Between a robot's forearm and its wrist's roll reducer we need a hollow link, 400 a year. Fitters take the whole wrist off at its rear joint, with the reducer still on.

All lengths run forward from the forearm's front face. That face has a 170 mm bore 5 mm deep, 20 M8 threads on a 214 mm circle and two 8 mm guide pins on the same circle. The screws there are 30 mm long under the head. The reducer's flange sits at 303 mm, 240 across, with 16 M8 screws on 220; its 200 mm pilot reaches back to 255. A 45 mm shaft runs in a 75 by 16 mm bearing at 45 to 61, with a 62 by 8 mm seal at 65 to 73. Grease lies ahead of the seal. A feeler needs a notch on top at 296, at radius 121.

Peak loads are 7,000 N m in bending and 3,070 in twist. Keep it light.

Light, hollow and round points to a sand casting in A356, with both ends turned and bored so that bearing and reducer run true.

The rear joint shapes the outside. Its screws must go in from the side while the reducer is on, so behind the body there is a neck 196 mm across. It clears the 13 mm screw heads by 2.5 mm. From the flange's face it runs 42 mm before it widens, which lets in a screw 38 mm long with its head.

The narrow neck is no weaker than the body. With a 140 mm bore it has 547,000 mm³, and 7,000 N m gives 13 MPa. The pull on the worst screw is 4 × 7,000 / (20 × 0.214) = 6.5 kN.

The body is about 235 mm across with walls near 15 mm. A 242 mm band at the front holds the reducer's threads and, at radius 121, the notch. A plugged port lets grease in.

CAD program (CadQuery, mm):

```python
"""Wrist housing. The banded tube; it holds the A4 reducer and the wrist inputs.

z runs forward and y up; the forearm's front face is at z = 305, so each z here is 305 more than the brief's length."""

import math
import cadquery as cq


def ring(circle, count, start=0.0):
    """Places evenly spaced on a pitch circle."""
    return [polar(circle / 2, start + 360 * k / count) for k in range(count)]


def polar(radius, degrees):
    return radius * math.cos(math.radians(degrees)), radius * math.sin(math.radians(degrees))


CENTRE = [(0, 0)]
PLAY = 0.06  # on the diameter of pilots and running fits
BOND = 0.03  # G7: the ball bearings' outer rings are set in retaining compound
LEAD = 0.8
EDGE_BREAK = 0.5  # on the open edges of plates and flanges
PITCH = {3: 0.5, 4: 0.7, 5: 0.8, 6: 1, 8: 1.25, 10: 1.5, 12: 1.75, 16: 2, 20: 2.5, 24: 3}  # ISO 261
CLEAR = {3: 3.4, 4: 4.5, 5: 5.5, 6: 6.6, 8: 9, 10: 11, 12: 13.5, 16: 17.5, 20: 22, 24: 26}  # ISO 273
REDUCER_BODY = 200
REDUCER_SPOTS = ring(220, 16, 180 / 16)
BEARING_SEAT = 75 + BOND  # 6009
ARM_FRONT = 305
HOUSING_RING, HOUSING_PILOT, GUIDE_PINS = ring(214, 20, 9), 170 - PLAY, [polar(107, angle) for angle in (126, 234)]  # the pins take the wrist before its splines meet

# (diameter, z) or (diameter, z, radius)
HOUSING_OUTLINE = [
    (HOUSING_PILOT - 2 * LEAD, 301),
    (HOUSING_PILOT, 301 + LEAD),
    (HOUSING_PILOT, ARM_FRONT),
    (240 - 2 * EDGE_BREAK, ARM_FRONT),
    (240, ARM_FRONT + EDGE_BREAK),
    (240, 320 - EDGE_BREAK),
    (240 - 2 * EDGE_BREAK, 320),
    (196, 320),
    (196, 362, 6),
    (233, 388, 20),
    (238, 566, 20),
    (242, 571),
    (242, 608 - LEAD),
    (242 - 2 * LEAD, 608),
]
HOUSING_HOLLOW = [
    (REDUCER_BODY + 2 * LEAD, 608),
    (REDUCER_BODY, 608 - LEAD),
    (REDUCER_BODY, 556),
    (194, 556),
    (194, 548, 4),
    (208, 536, 10),
    (204, 410, 20),
    (164, 378, 10),
]
HOUSING_BORE = [
    (62, 378),
    (62, 366 + LEAD),
    (62 + 2 * LEAD, 366),
    (BEARING_SEAT, 366),
    (BEARING_SEAT, 348 + LEAD),
    (BEARING_SEAT + 2 * LEAD, 348),
    (140, 348),
    (140, 301 + LEAD),
    (140 + 2 * LEAD, 301),
]


def turned(points):
    """Revolves an outline of (diameter, place) or (diameter, place, radius) about z."""
    corners = [(p[0] / 2, p[1]) for p in points]
    sketch = cq.Sketch().polygon([*corners, corners[0]])
    for d, z, radius in (p for p in points if len(p) == 3):
        sketch = sketch.vertices(cq.selectors.NearestToPointSelector((d / 2, z, 0))).fillet(radius).reset()
    return cq.Workplane("XZ").placeSketch(sketch).revolve(360, (0, 0, 0), (0, 1, 0))


def drill_size(d, depth, kind):
    """The drill for these holes, and how deep its full diameter goes."""
    if kind in ("tap", "port"):
        pitch = 1.5 if kind == "port" else PITCH[d]
        return round(d - pitch, 1), depth + 2 * pitch
    return d, depth


def point_of(d):
    """The length of a 118 degree drill's point."""
    return d / 2 / math.tan(math.radians(59))


def drill(plane, spots, d, depth, kind="drill"):  # kind: drill, tap, or port (fine thread)
    """The cutters for a group of holes."""
    core, deep = drill_size(d, depth, kind)
    step = [(d, -depth), (core, -depth)] if core < d else []
    tool = turned([(0, 1), (d, 1), *step, (core, -deep), (0, -deep - point_of(core))]).val()
    return cq.Workplane(plane).pushPoints(spots).eachpoint(lambda place: tool.moved(place), True)


FRONT = cq.Plane((0, 0, ARM_FRONT), (1, 0, 0), (0, 0, -1))
HOUSING_PLUG = (cq.Plane((*polar(117.5, 170), 470), (0, 0, -1), (*polar(1, 170), 0)), CENTRE, 16, 21, "port")
A4_NOTCH = (cq.Plane((0, 121, 601), (0, 0, -1), (0, 1, 0)), CENTRE, 6, 1)  # the cone that a zeroing cartridge's feeler finds
HOUSING_HOLES = [
    HOUSING_PLUG,
    A4_NOTCH,
    (FRONT, GUIDE_PINS, 8.2, 17),
    (FRONT, HOUSING_RING, CLEAR[8], 17),
    (cq.Plane((0, 0, 608), (1, 0, 0), (0, 0, 1)), REDUCER_SPOTS, 8, 19, "tap"),
]

housing = turned([*HOUSING_OUTLINE, *HOUSING_HOLLOW, *HOUSING_BORE])

# A flat that is cast on for a rating plate
HOUSING_PAD = cq.Plane((*polar(121, -28), 535), (0, 0, -1), (*polar(-1, -28), 0))
plate_pad = (
    cq.Workplane(HOUSING_PAD)
    .placeSketch(cq.Sketch().rect(50, 28).vertices().fillet(3))
    .extrude(6, taper=-35)
)
housing = housing.union(plate_pad)

for holes in HOUSING_HOLES:
    housing = housing.cut(drill(*holes))

result = housing
```
